Two battery packs slide into a robot's belly from behind, and this part guides them onto their sockets. We make 40 robots a year.

Take the datum on the torso's base plate, at the waist axis. Each pack is 74 × 169 × 130 mm (wide, long, high) and about 2.3 kg. The packs' centre lines are 60 mm to either side, their undersides 3.5 mm above the plate and their front faces 64 mm ahead of the axis. A socket with a 34 × 14 mm body sits before each pack, centred 68.5 mm above the plate. The rear ends are latched elsewhere. Leg cables come up through the base plate at the axis and run on upward between the packs. The plate has M3 threads 12 mm to either side, at 56 mm ahead of the axis and 66 mm behind it. Side plates stand 101 mm to either side, a shelf 140.5 mm above, and the frame runs from 75 mm ahead to 85 mm behind. The packs get warm in use.

The bay guides and locates, while the base plate under it carries the weight. It can be thin, and sintering in PA12 makes both tunnels and the socket seats in one piece, so they stay in line with each other.

Each tunnel is 74.8 mm wide and 131 mm high. That leaves 0.4 mm a side, close enough to bring the plug to its socket and loose enough for sintered walls. The side walls are 2.6 mm, and the front wall, which stops the pack, is 3.4 mm. The socket openings are 34.6 × 14.6 mm, and the sockets are bonded in.

Between the tunnels is a 40 mm channel, open at the top, with a 36 mm hole in its floor for the leg cables. The four screws go through this floor too, where a driver reaches them from above.

Large windows in floor, roof and sides let heat out and save weight. Outside, the bay is 200 mm wide and 136.5 mm high, so it clears the side plates by 1 mm and the shelf by 4 mm.

CAD program (FreeCAD, mm):

```python
"""Battery bay. The origin is on the waist axis, 19.5 mm below the top of the base plate; the front is toward -y."""

import FreeCAD as App
import Part
from FreeCAD import Vector

HIP_Z = 858
TORSO_Z = 1000  # heights in the torso count from here
CLEAR = {2: 2.4, 2.5: 2.9, 3: 3.4, 4: 4.5, 5: 5.5, 6: 6.6}
PRINTED_PLAY = 0.3
M_LENGTH = 66
M_RISE = 8
M_Z_REAR = -M_LENGTH + 1.5
PELVIS_TOP = 79
BASE_Z, BASE_T = HIP_Z + PELVIS_TOP - M_Z_REAR + M_RISE - TORSO_Z, 10
FRAME_BACK = 85
PACK = (74, 160, 130)
PACK_X = 60
PACK_Y = -64
PACK_Z = 23
BAY_SCREWS = [(x, y) for x in (-12, 12) for y in (-56, 66)]
PX = Vector(1, 0, 0)
PY = Vector(0, 1, 0)
PZ = Vector(0, 0, 1)

BASE_TOP = BASE_Z + BASE_T
PACK_MID = PACK_Z + PACK[2] / 2
PACK_PLUG = (34, 14)


def block(x0, x1, y0, y1, z0, z1, axis=None, r=0):
    """A box between two corners, its edges along the axis rounded by r."""
    box = Part.makeBox(x1 - x0, y1 - y0, z1 - z0, Vector(x0, y0, z0))
    if not r:
        return box
    edges = [e for e in box.Edges if abs(e.tangentAt(e.FirstParameter).dot(axis)) > 0.99]
    return box.makeFillet(r, edges)


def make_battery_bay():
    w, _, h = PACK
    front, wall = PACK_Y - 0.4, PACK_Z - BASE_TOP
    side = PACK_X + w / 2 + 3
    part = block(-side, side, front - 3, FRAME_BACK - 1, BASE_TOP, PACK_Z + h + 3, PY, 3)

    cuts = [
        block(-20, 20, front - 3, FRAME_BACK, PACK_Z, 200),
        Part.makeCylinder(36 / 2, wall, Vector(0, 0, BASE_TOP)),
    ]
    for x in (-PACK_X, PACK_X):
        cuts.append(block(x - w / 2 - 0.4, x + w / 2 + 0.4, front + 0.4, FRAME_BACK, PACK_Z, PACK_Z + h + 1, PY, 4))
        cuts.append(plug_block(front - 3, PACK_Y, PRINTED_PLAY, x))
        cuts.append(block(x - 25, x + 25, -44, 64, BASE_TOP, 200, PZ, 12))
    cuts.append(block(-120, 120, -44, 64, PACK_Z + 20, PACK_Z + h - 20, PX, 14))
    for x, y in BAY_SCREWS:
        cuts.append(Part.makeCylinder((CLEAR[3] + 0.1) / 2, wall, Vector(x, y, BASE_TOP)))

    for tool in cuts:
        part = part.cut(tool)
    return part.removeSplitter()


def plug_block(start, end, play=0, x=0):
    w, h = (size / 2 + play for size in PACK_PLUG)
    return block(x - w, x + w, start, end, PACK_MID - h, PACK_MID + h)


result = make_battery_bay()
Part.show(result)
```
